- A pool cleaner's mesh bag is held upright by a cord tied to the supply hose above it. We need the piece on the hose that the cord ties to.
- The hose is soft PVC, 21 outside, and stands roughly upright.
- The cord is 3 mm thick and pulls down, with up to 23 N when a full bag is out of the water.
- The piece must stay where it is put, yet the owner must be able to slide it along the hose by hand to tighten the cord.
- It must not cut or kink the hose.
- Sun and chlorinated water.
- 100,000 a year.

A plain sleeve that squeezes the hose needs no screw and can be slid by hand. Its bore narrows to 20.5 at a smooth waist near the foot, 0.25 tight all round, and opens to 22 at the very end so that the lower edge doesn't cut the hose. Above the waist it widens to 21.3. Whether this grip holds 23 N on a wet hose has to be tested.

The cord's eye is 5 across, 18.5 from the hose's axis. The pull therefore tips the sleeve with 23 × 18.5 = 425 N mm. The sleeve is 38 long, so about 12 N at each end resists that, and the hose isn't kinked. But these 12 N press the top of the bore into the hose on the side away from the eye, where a square edge could cut. So the bore opens to 23.3 over its last 1 mm, and the corner where this flare begins, on which the hose bears, is rounded to a radius of 2.

A lug 9 wide, reaching 20 from the axis, runs the full length and gives fingers a hold. It stands a quarter turn from the eye, whose tab, 3 thick and 12 wide at the sleeve, carries the pull alone: 23 × 4.5 = 104 N mm bend it with about 6 MPa, which acetal bears easily. The lug is hollow, with walls of about 2.4, to avoid sink marks. Acetal, moulded along the bore, stays smooth enough to slide. It must be a black grade stabilised against sunlight, because plain acetal chalks and cracks in the sun.

The part in CadQuery (millimetres):

```python
"""Tie collar. It grips the feed hose. The bag's tie hangs in its eye, and it is slid along by its lug."""

import math
import cadquery as cq

CORE_LEAN = 0.011  # 0.6 degrees, on long cores
FEED_HOSE_D = 21
TIE_COLLAR_H = 38
TIE_COLLAR_D = 28
TIE_LUG = (9, 20)
TIE_EYE = TIE_COLLAR_D / 2 + 4.5


def polar(radius, angle, centre=(0, 0)):
    return (centre[0] + radius * math.cos(math.radians(angle)), centre[1] + radius * math.sin(math.radians(angle)))


def oblong(x0, x1, y0, y1, radius):
    """A rounded rectangle on the collar's top."""
    sketch = cq.Sketch().rect(x1 - x0, y1 - y0).vertices().fillet(radius)
    return cq.Workplane("XY", origin=((x0 + x1) / 2, (y0 + y1) / 2, TIE_COLLAR_H)).placeSketch(sketch)


def turned(points):
    """The profile (radius, height) revolved about z."""
    return cq.Workplane("XZ").polyline(points).close().revolve(360, (0, 0, 0), (0, 1, 0))


def lug_core():
    half = TIE_LUG[0] / 2 - 2.4
    return oblong(-half, half, TIE_COLLAR_D / 2 + 0.3, TIE_LUG[1] - 2.4, 1).extrude(-TIE_COLLAR_H, taper=0.6)


r, (width, reach) = FEED_HOSE_D / 2, TIE_LUG
top = cq.Workplane("XY", origin=(0, 0, TIE_COLLAR_H))

body = turned([
    (0, 0),
    (TIE_COLLAR_D / 2 - CORE_LEAN * TIE_COLLAR_H, 0),
    (TIE_COLLAR_D / 2, TIE_COLLAR_H),
    (0, TIE_COLLAR_H),
])
lug = oblong(-width / 2, width / 2, 8, reach, 2).extrude(-TIE_COLLAR_H, taper=0.6)

# The eye's tab, with its sides drawn taut from the collar to the round end
spread = math.degrees(math.acos((7 - 5.5) / (TIE_EYE - 8)))
tab = (
    top.moveTo(*polar(7, -spread, (8, 0)))
    .lineTo(*polar(5.5, -spread, (TIE_EYE, 0)))
    .threePointArc((TIE_EYE + 5.5, 0), polar(5.5, spread, (TIE_EYE, 0)))
    .lineTo(*polar(7, spread, (8, 0)))
    .close()
    .extrude(-3)
)

# The bore opens out at both ends, and is rounded where the cord's pull presses its top into the hose
bore = (
    turned([
        (0, 0),
        (r + 0.5, 0),
        (r - 0.25, 1.5),
        (r + 0.15, TIE_COLLAR_H - 1),
        (r + 1.15, TIE_COLLAR_H),
        (0, TIE_COLLAR_H),
    ])
    .edges("%CIRCLE")
    .filter(lambda e: abs(e.Center().z - (TIE_COLLAR_H - 1)) < 0.01)
    .fillet(2)
)
eye = top.center(TIE_EYE, 0).circle(5 / 2).extrude(-4)

result = body.union(lug).union(tab).cut(bore).cut(lug_core()).cut(eye)
```
